- Upright of one of two posts that hold a control box, about 60 kg, above a truck's deck.
- It stands between the deck's top and a cap plate whose underside is 412 mm higher.
- An 8 mm post plate, screwed to the truck's side below the deck and 175 mm wide at the deck's top, runs up the outside; this part is welded to it and to the cap. The plate's inner face is the datum.
- Wiring looms up to 12 mm thick climb inside. They come through a slot in the deck, 24 mm wide and 80 mm long fore and aft, centred 22 mm from the datum.
- The slot's rubber grommet has a lip of 28 x 84 mm on the deck, which must lie inside.
- Someone may push the box with 400 N, 833 mm above the deck.
- 300 a year.

The wiring decides the size here, not the load. The grommet's lip reaches 36 mm from the post plate, so the inside has to be open at least that far. A rectangular tube of 40 x 100 mm with 3 mm walls is open from 3 to 37 mm, and 94 mm the long way. The lip just fits, and the looms are covered from deck to box.

Strength follows without effort. A 400 N push at 833 mm, shared by two posts, makes 167 Nm in each. Even across the tube's narrow side that is about 15 MPa. But the tube only stands on the deck, so at its foot the post plate carries the moment alone: 167 Nm across 175 x 8 mm is about 90 MPa, and S235 yields at 235 MPa.

So it is a stock S235 section, sawn square to 412 mm, with no holes and no machining. The plate and cap are welded to it and carry all the screws, and the finished post is painted as one piece.

CAD program (CadQuery, mm):

```python
"""Post tube; the origin is the middle of its foot, on the deck and 20 mm from the post plate's inner face."""

import cadquery as cq

DECK_Z = 922
DECK_T = 10
POST_D = 100
POST_W = 40
POST_WALL = 3
POST_CORNER = 6
CAP_T = 6
BOX_LOW = 1350
BASE_Z = DECK_Z + DECK_T


def rounded_bar(width, height, radius, length):
    return cq.Workplane("XY").rect(width, height).extrude(length).edges("|Z").fillet(radius)


def tube(width, height, wall, radius, length):
    outer = rounded_bar(width, height, radius, length)
    inner = rounded_bar(width - 2 * wall, height - 2 * wall, radius - wall, length)
    return outer.cut(inner)


result = tube(POST_W, POST_D, POST_WALL, POST_CORNER, BOX_LOW - CAP_T - BASE_Z)
```
